A spur pinion is keyed to a servo motor's 35 mm shaft and must not creep off it. This washer holds it there under one M12 socket screw in the shaft's end.

The pinion's inner face stands 1 mm proud of the shaft's end. Its bore is 35 mm, with a keyway that reaches 20.8 mm from the axis. The face lies at the bottom of a recess 46 mm across and 41 mm deep. The screw is 30 mm long with an 18 mm head, and needs at least 20 mm in the shaft.

Spur teeth give no steady end thrust; tighten to 10 kN. It runs in grease at up to 3,000 rpm. Make 300 a year.

The washer must press on the pinion and not on the shaft, and it has only the ring outside the 35 mm bore to press on. An outside of 44 mm reaches past the keyway and leaves 1 mm all round in the recess.

It spans from the screw head out to that ring, so it bends. At 10 kN a thickness of 6 mm gives about 200 MPa on average across its section, and more at the hole's edge, so it is made of C45. The screw's full preload would dish it, so the torque belongs on the drawing.

The hole is 13.5 mm, for M12. Of the screw's 30 mm, 23 still go into the shaft. It is turned from bar, with edges broken by 0.5 mm.

The part in build123d (millimetres):

```python
"""Pinion washer."""

import math
from collections import namedtuple
from build123d import *

X, Y, Z = Vector(1, 0, 0), Vector(0, 1, 0), Vector(0, 0, 1)
CUT = Mode.SUBTRACT
Motor = namedtuple("Motor", "frame length flange spigot circle screw shaft reach key end_screw seal cap plugs stator")
Stator = namedtuple("Stator", "outer bore stack end_turns")
MOTOR_180 = Motor(180, 236, 18, 114.3, 200, 12, 35, 79, 10, 12, (40, 62, 7), (160, 64), (130, 211), Stator(160, 106, 128, 11))
THREADS = {3: (0.5, 3.4, 5.5, 2.5), 4: (0.7, 4.5, 7, 3), 5: (0.8, 5.5, 8.5, 4), 6: (1, 6.6, 10, 5), 8: (1.25, 9, 13, 6), 10: (1.5, 11, 16, 8),
           12: (1.75, 13.5, 18, 10), 16: (2, 17.5, 24, 14), 20: (2.5, 22, 30, 17), 24: (3, 26, 36, 19)}


def aim(at, along, x=None):
    """A place whose z points along a direction."""
    along = Vector(along)
    return Location(Plane(Vector(at), x_dir=x or (X if abs(along.X) < 0.9 else Y), z_dir=along))


def joined(arcs):
    """A face inside corners (one point) and arcs (three points), with straight lines between them."""
    edges = []
    for arc, following in zip(arcs, [*arcs[1:], arcs[0]]):
        if len(arc) == 3:
            edges.append(Edge.make_three_point_arc(*arc))
        if (arc[-1] - following[0]).length > 1e-5:
            edges.append(Edge.make_line(arc[-1], following[0]))
    face = Face(Wire(edges))
    return face if face.normal_at().Z > 0 else -face


def outline(corners):
    """A polygon of corners (x, y), or (x, y, radius) where they are rounded."""
    points, arcs = [Vector(*c[:2]) for c in corners], []
    for k, corner in enumerate(corners):
        here = points[k]
        if len(corner) == 2:
            arcs.append([here])
            continue
        back, on = (points[k - 1] - here).normalized(), (points[(k + 1) % len(points)] - here).normalized()
        half, r = math.acos(back.dot(on)) / 2, corner[2]
        arcs.append([here + back * r / math.tan(half), here + (back + on).normalized() * (r / math.sin(half) - r), here + on * r / math.tan(half)])
    return joined(arcs)


def turned(profile, at=(0, 0, 0), along=Z):
    """A solid of revolution of (radius, height) corners."""
    return Solid.revolve(Plane.XZ * outline(profile), 360, Axis.Z).moved(aim(at, along))


def broken(profile, size=0.5):
    """An anticlockwise profile with its outer edges chamfered."""
    points, result = [Vector(*c[:2]) for c in profile], []
    for k, corner in enumerate(profile):
        back, on = points[k - 1] - points[k], points[(k + 1) % len(points)] - points[k]
        if len(corner) == 2 and corner[0] > 0 and on.normalized().cross(back.normalized()).Z > 0.99 and min(back.length, on.length) > 2.2 * size:
            result += [tuple(points[k] + way.normalized() * size)[:2] for way in (back, on)]
        else:
            result.append(corner)
    return result


def ring(bore, outer, z0, z1):
    return [(bore / 2, z0), (outer / 2, z0), (outer / 2, z1), (bore / 2, z1)]


def drilled(*groups):
    """The metal that groups of holes take away."""
    solids = []
    for holes in groups:
        r, steps = holes.d / 2, []
        if holes.spot:
            steps += [(holes.spot[0] / 2, -holes.spot[1]), (holes.spot[0] / 2, 0)]
        if holes.sink:
            steps += [(holes.sink[0] / 2, 0), (holes.sink[0] / 2, holes.sink[1]), (r, holes.sink[1])]
        elif holes.tap:
            steps += [(holes.tap[0] / 2, 0), (holes.tap[0] / 2, holes.tap[2]), (r, holes.tap[2])]
        else:
            steps += [(r, 0)]
        if holes.tap and holes.tap[2] == holes.depth:
            steps[-1] = (0, holes.depth)
        else:
            steps += [(r, holes.depth), (0, holes.depth + (0 if holes.through else 0.6 * r))]
        tool = turned([(0, steps[0][1]), *steps])
        solids += [tool.moved(aim(p, holes.along)) for p in holes.at]
    return solids


def lathed(profile, *holes):
    """A turned piece and the holes drilled in it."""
    with BuildPart() as piece:
        revolve(Plane.XZ * outline(profile), Axis.Z)
        if holes:
            add(drilled(*holes), mode=CUT)
    return piece.part


PINION_WASHER = (44, 6)
PINION_WASHER_PROFILE = broken(ring(THREADS[MOTOR_180.end_screw][1], PINION_WASHER[0], 0, PINION_WASHER[1]))

result = lathed(PINION_WASHER_PROFILE)
```
